On the inside of a tool case's back wall, a flat pin spanner needs a place to hang where it can be lifted off by hand. The spanner is 8 mm thick and weighs about 0.1 kg, and its hook has an inner radius of 35 mm that should rest on this part; the grinding head stored alongside is 148 mm round and leaves 20 mm between itself and the wall. One is fitted per case, so 100 a year, and the surroundings are oily and dusty. The case's only handle is on an end wall, so it is carried on end.

The load is about 1 N, so a small piece of beech glued to the wall is enough. It is sawn to 28 x 20 x 14 mm, and a saddle is milled into it at the spanner's own 35 mm radius, so the hook lies on a surface and not on a corner.

The saddle is 9 mm wide for the 8 mm spanner, 0.5 mm free on each side. In front of it a 5 mm lip stands at least 3 mm above the saddle and keeps the spanner from sliding off toward the head. Together they make 14 mm, which leaves 6 mm to the head's body.

The holder itself is open at the top. Alone it would let the spanner slip off when the case is carried on end, and with the handle on an end wall that is every time. A loose steel spanner would then knock against the grinding head. So a strap on the wall has to close over the middle of the spanner's grip: 15 mm wide and 2 mm thick, screwed down on one side of the grip and closed with a press stud on the other. It reaches 0.5 + 8 + 2 = 10.5 mm from the wall, less than the holder's 14 mm. The wall as drawn has no strap yet, and until it has one the spanner can still slip off. The strap is asked of the wall's designer before the holder is made, with a pilot hole 14 mm deep for the screw at each end, 20 mm to either side of the grip's middle. Once the stud is open, the spanner lifts off with one hand. The holder is painted black.

The part in CadQuery (millimetres):

```python
"""Spanner holder.

Z = 0 is the face glued to the wall, and Y points up. The origin is the centre
of the hook's radius, 18 mm below the block.
"""

import cadquery as cq

CLAMP_D = 70
JAW_R = CLAMP_D / 2
HOLDER_X, HOLDER_FOOT, HOLDER_TOP, HOLDER_T, HOLDER_LIP = (-20, 8), 18, 38, 14, 5


def slab(x, y, z):
    """A block between pairs of coordinates."""
    return cq.Workplane("XY", origin=(min(x), min(y), min(z))).box(
        *(abs(b - a) for a, b in (x, y, z)), centered=False
    )


result = (
    cq.Workplane("XY")
    .circle(JAW_R)
    .extrude(HOLDER_T - HOLDER_LIP)
    .union(slab(HOLDER_X, (HOLDER_FOOT, HOLDER_TOP), (HOLDER_T - HOLDER_LIP, HOLDER_T)))
    .intersect(slab(HOLDER_X, (HOLDER_FOOT, HOLDER_TOP), (0, HOLDER_T)))
)
```
